A dock changes a drone's battery with a gripper. This part closes the pack's rear end and takes all the handling. Datum: the case's rear edge on the pack's centreline.

- Case: 78.5 × 48.5 mm outside at that edge, 1.2 mm wall. The last cells stand out of it by 0.6 mm.
- Gripper: jaws 38 mm wide and 5 mm deep close from above and below, centred 6 mm behind the edge.
- Two side latches turn on upright 2 × 16 mm pins, 45 mm out and 4.5 mm back. Their knuckles are 10 mm tall, centred 3.5 mm above the centreline. Coil springs, 3.6 mm outside with 0.45 mm wire, push on them 10 mm back.
- The 0.93 kg pack may pull on the latches with 8 g.
- A flat key with a printed tail and a 7 mm vent membrane go on the rear face.
- Flame-retardant, weatherproof. 20,000 a year.

At 8 g the pack pulls with 0.93 × 9.81 × 8 = 73 N, so each latch pin takes about 36 N. Two lugs 2.6 mm thick hold each pin, which gives 36 / (2 × 2.6 × 2) = 3.5 MPa in the holes. A plastic cap is strong enough, and flame-retardant PC-ABS can be welded to a case of the same material. Moulding forms lugs, pegs and pockets in one shot.

The cap is 13 mm deep, which makes room for the pins, the springs behind them and the jaws. Its wall is 2.2 mm, so the pockets, 40 × 6 mm and about 0.9 mm deep, leave 1.3 mm. The jaws then pull on an edge, not by friction. Pegs of 2.5 mm centre the springs.

A collar reaches 2 mm into the case and lines the two up for welding. The mould opens along the pack; side cores make pegs, pin holes and pockets. A 10 × 1.4 mm slot passes the key's tail, and a 3 mm hole lies under the membrane.

The model, in CadQuery:

```python
"""Battery cap. Closes the pack; its ears carry the latches, and the dock's gripper takes hold in its two pockets.
Drawn in the aircraft's frame, x forward and z up: the case's rear edge lies at x = -80, the pack's centreline at y = 0, z = 52.5."""

from math import radians, tan
import cadquery as cq

SIDES = (1, -1)  # left, right
GLUE_GAP = 0.04
PACK_X, PACK_Z, PACK_NOSE, PACK_WALL, PACK_DRAFT = (-80, 61.5), 52.5, (75.8, 45.8), 1.2, 0.55
PACK_CAP_X = -93
CAP_WALL = 2.2
KEY_SLOT_Z = 17.5
PACK_VENT = (3, 7, -17.3)
GRIP_POCKET = (6, 40, 1)
LATCH_PIN = (-84.5, 45)
LATCH_Z = 56
KNUCKLE = 10
LATCH_PIN_D = 2
SPRING_X = -90
SPRING_D = 3.6
SPRING_WIRE = 0.45


def tapered(plane, width, height, corner, length, draft):
    """A rounded rectangle that runs along the plane's normal and narrows by its draft."""
    if draft < 0:  # drawn back from its wide end
        more = length * tan(radians(-draft))
        plane = cq.Plane(plane.origin + plane.zDir * length, plane.xDir, plane.zDir * -1)
        width, height, corner = width + 2 * more, height + 2 * more, corner + more
    shape = cq.Sketch().rect(width, height)
    if corner:
        shape = shape.vertices().fillet(corner)
    return cq.Workplane(plane).placeSketch(shape).extrude(length, taper=abs(draft))


def level(x, z, way):
    """A plane that faces up (1) or down (-1)."""
    return cq.Plane((x, 0, z), (1, 0, 0), (0, 0, way))


def station(x, z, way):
    """A plane that faces forward (1) or aft (-1)."""
    return cq.Plane((x, 0, z), (0, 1, 0), (way, 0, 0))


def pack_size(x):
    """Width and height of the battery's case at x."""
    more = 2 * (PACK_X[1] - x) * tan(radians(PACK_DRAFT))
    return PACK_NOSE[0] + more, PACK_NOSE[1] + more


CAP_HALF = pack_size(PACK_X[0])[0] / 2


def cap_body(depth):
    width, height = pack_size(PACK_X[0])
    body = tapered(station(PACK_X[0], PACK_Z, -1), width - 2 * depth, height - 2 * depth, 3.6 - depth, PACK_X[0] - PACK_CAP_X - depth, 1)
    return body.faces("<X").edges().fillet(2.6 - depth) if depth < 2 else body


def grip_pocket(way):
    """In the cap's top (1) or underside (-1)."""
    length, width, depth = GRIP_POCKET
    floor = level((PACK_CAP_X + PACK_X[0]) / 2 + 0.5, PACK_Z + way * (pack_size(PACK_X[0])[1] / 2 - depth), way)
    return tapered(floor, length, width, 2, 40, -1)


(px, py), (width, height) = LATCH_PIN, pack_size(PACK_X[0])
rim = station(PACK_X[0], PACK_Z, 1)
cap = (
    cap_body(0)
    .union(tapered(rim, width - 2 * PACK_WALL - 0.1, height - 2 * PACK_WALL - 0.1, 2.4, 2, 1))
    .cut(cap_body(CAP_WALL))
    .cut(tapered(rim, width - 2 * CAP_WALL, height - 2 * CAP_WALL, 1.4, 3, -0.6))
)

for s in SIDES:
    ear = (
        cq.Workplane("XY", origin=(0, 0, LATCH_Z - 10))
        .polyline([(PACK_X[0] + 3, CAP_HALF - 1), (PACK_X[0] + 3, py + 2.3), (px - 2.2, py + 2.2), (px - 2.3, CAP_HALF - 1)])
        .close()
        .extrude(20)
        .edges("|Z")
        .fillet(2)
        .intersect(tapered(station(PACK_X[0], LATCH_Z + s * (KNUCKLE / 2 + 1.45), -1), 2 * py + 20, 2.6, 0, 8, 0.6))
    )
    cap = cap.union(ear).union(ear.mirror("XZ"))

spring_pin = (
    cq.Workplane("XZ", origin=(SPRING_X, CAP_HALF - 1, LATCH_Z))
    .circle((SPRING_D - 2 * SPRING_WIRE - 0.2) / 2)
    .extrude(-2.8)
)
cap = cap.union(spring_pin).union(spring_pin.mirror("XZ"))

latch_pin_holes = (
    cq.Workplane("XY", origin=(0, 0, LATCH_Z - 60))
    .pushPoints([(px, s * py) for s in SIDES])
    .circle((LATCH_PIN_D + GLUE_GAP) / 2)
    .extrude(120)
)
cap = cap.cut(latch_pin_holes)
for s in SIDES:
    cap = cap.cut(grip_pocket(s))

key_slot = cq.Workplane("YZ", origin=(PACK_CAP_X, 0, PACK_Z + KEY_SLOT_Z)).slot2D(10, 1.4).extrude(CAP_WALL)
vent = cq.Workplane("YZ", origin=(PACK_CAP_X, 0, PACK_Z + PACK_VENT[2])).circle(PACK_VENT[0] / 2).extrude(CAP_WALL)

result = cap.cut(key_slot).cut(vent)
```
